The cage of a cable reel turns on a shaft between two steel plates. One of these parts on each plate carries the shaft's bearing.

- Datum: the plate's inner face, on the shaft's axis. The plate has a 24 mm centre hole and three countersunk 4.5 mm holes on a 25 mm radius, 120 degrees apart. Plates are 4 or 6 mm thick.
- The sealed bearing, 20 x 42 x 12, is already pressed on the shaft. It lies 22.1 to 34.1 mm inward. The part goes over it from the plate's side and limits its end play.
- A 13 mm hose or a 10 mm stud passes through the centre.
- Frame tubes stand 30 mm either side of the axis; a turning disc lies 36 mm inward.
- Loads: 200 N radial. On one side a 20 mm washer also pushes inward with 1,500 N, 3 mm outside the datum.
- Outdoors, wet. 2,400 a year.

Because the bearing is already on the shaft, its seat here must slide. I bore it to 42 H7, 12 mm deep, and stop it at a shoulder 22 mm from the plate, which leaves the outer ring 0.1 mm of end play. Seat and shoulder are cut in one chucking, so they are square to each other.

The body is 58 mm across, which clears the tubes by 1 mm a side, and 34 mm long, 2 mm short of the disc. A 23.8 mm spigot centres it in the plate. The spigot is 3 mm long, so its end also meets the thrust washer. With its 16 mm bore it offers about 98 mm², and 1,500 N is 15 MPa.

That thrust pulls the part off its plate, so three M4 threads, 10 mm deep, take 500 N each. Aluminium 6061 is ample for this and quick to turn. Between shoulder and spigot I open the bore to 37 mm, so that the shoulder stays clear of the bearing's turning inner ring.

The model, in CadQuery:

```python
"""Bearing housing."""

import cadquery as cq

HUB_BEARING = (20, 42, 12)  # 6004-2RS
HOUSING_D, HOUSING_L, HOUSING_BORE, HOUSING_SEAT, PILOT_D = 58, 34, 16, 42.02, 24  # the seat is 42 H7: it slides over the bearing, which is pressed on the shaft
HOUSING_LIP = HOUSING_L - HUB_BEARING[2]
HOUSING = [
    (HOUSING_BORE / 2, 2.7), (HOUSING_BORE / 2 + 0.3, 3),
    (PILOT_D / 2 - 0.6, 3), (PILOT_D / 2 - 0.1, 2.5),
    (PILOT_D / 2 - 0.1, 0),
    (HOUSING_D / 2 - 0.5, 0), (HOUSING_D / 2, -0.5),
    (HOUSING_D / 2, -HOUSING_L + 1), (HOUSING_D / 2 - 1, -HOUSING_L),
    (HOUSING_SEAT / 2 + 0.5, -HOUSING_L), (HOUSING_SEAT / 2, -HOUSING_L + 0.5),
    (HOUSING_SEAT / 2, -HOUSING_LIP),
    (18.5, -HOUSING_LIP),
    (18.5, -4),
    (HOUSING_BORE / 2 + 0.5, -4), (HOUSING_BORE / 2, -3.5),
]

# M4 tapped holes: full diameter over the thread's length, core diameter below
d, pitch, thread, depth = 4, 0.7, 10, 13

piece = (
    cq.Workplane("XZ")
    .polyline(HOUSING)
    .close()
    .revolve(360, (0, 0), (0, 1))
    .copyWorkplane(cq.Workplane("XY"))
    .polarArray(25, 0, 360, 3)
    .cboreHole(d - pitch, d, thread, depth)
)

result = piece
```
